A shelf with a winch and an electrics box stands on a central mast at the front of a crane. A slanting prop on each side keeps it from swaying. Design one prop for both sides.

Datum: the robot's middle plane, and the top face of the cross member below.
- Cross member: 50 mm wide, flat on top; with its end plate it ends 375 mm from the middle. The prop's foot may reach this end, but not beyond it.
- Shelf: flat underside, 158 mm above the cross member. The prop's middle line meets it 132 mm from the middle plane.
- It rises at 37° from the horizontal.
- Load: 30 kg on the shelf, with sideways shocks of 3 g.

Painted with the crane, outdoors. 200 a year.

Both neighbours are flat and level, so a straight tube with two parallel slanting cuts fits without plates or brackets. The saw makes it in two strokes.

Sideways, 30 kg at 3 g is 883 N. Shared by two props at 37°, that is 553 N along each one, only about 2.5 MPa in a 40 x 40 x 1.5 mm S235 tube. Strength doesn't settle the size. I choose 40 mm because it stands on the 50 mm cross member with 5 mm to spare on each side for the weld, and because the slanting cut then gives a long foot, 66 mm, which spreads the load along thin walls.

The foot's outer edge lies at 375 mm, flush with the end plate. From there to the shelf the middle line is 263 mm long. Welded to steel at both ends, the tube is shut.

CAD program (FreeCAD, mm):

```python
"""Brace. Places are measured from the robot's middle plane (x = 0) and from the ground (z = 0); the cross member's top is at z = 632.
The tube itself is drawn lying along x, with the middle of its foot at the origin."""

import math
import FreeCAD as App
import Part
from FreeCAD import Vector

RAIL_TUBE = (25, 50, 1.5)
RAIL_Z = 532
STRUT_TUBE = (40, 40, 1.5)
BRACE_ANGLE = 37
SHELF_Z = 793
SHELF_T = 3


def tan(angle):
    return math.tan(math.radians(angle))


def sin(angle):
    return math.sin(math.radians(angle))


def rounded_bar(start, length, w, h, radius):
    """A bar along x, centred on the x axis, with its long edges rounded."""
    bar = Part.makeBox(length, w, h, Vector(start, -w / 2, -h / 2))
    return bar.makeFillet(radius, [e for e in bar.Edges if e.Length > length / 2])


RAIL_TOP = RAIL_Z + 2 * RAIL_TUBE[1]
SHELF_UNDER = SHELF_Z - SHELF_T

w, h, wall = STRUT_TUBE
radius = 1.5 * wall
length = (SHELF_UNDER - RAIL_TOP) / sin(BRACE_ANGLE)
mitre = BRACE_ANGLE - 90

outer = rounded_bar(-w, length + 2 * w, w, h, radius)
inner = rounded_bar(-w, length + 2 * w, w - 2 * wall, h - 2 * wall, radius - wall)
tube = outer.cut(inner)

# Both ends are sawn level, at the same mitre
slant = w * tan(mitre)
between = Part.Face(Part.makePolygon([
    Vector(-slant, -w, -h),
    Vector(length - slant, -w, -h),
    Vector(length + slant, w, -h),
    Vector(slant, w, -h),
    Vector(-slant, -w, -h),
])).extrude(Vector(0, 0, 2 * h))

result = tube.common(between)
Part.show(result)
```
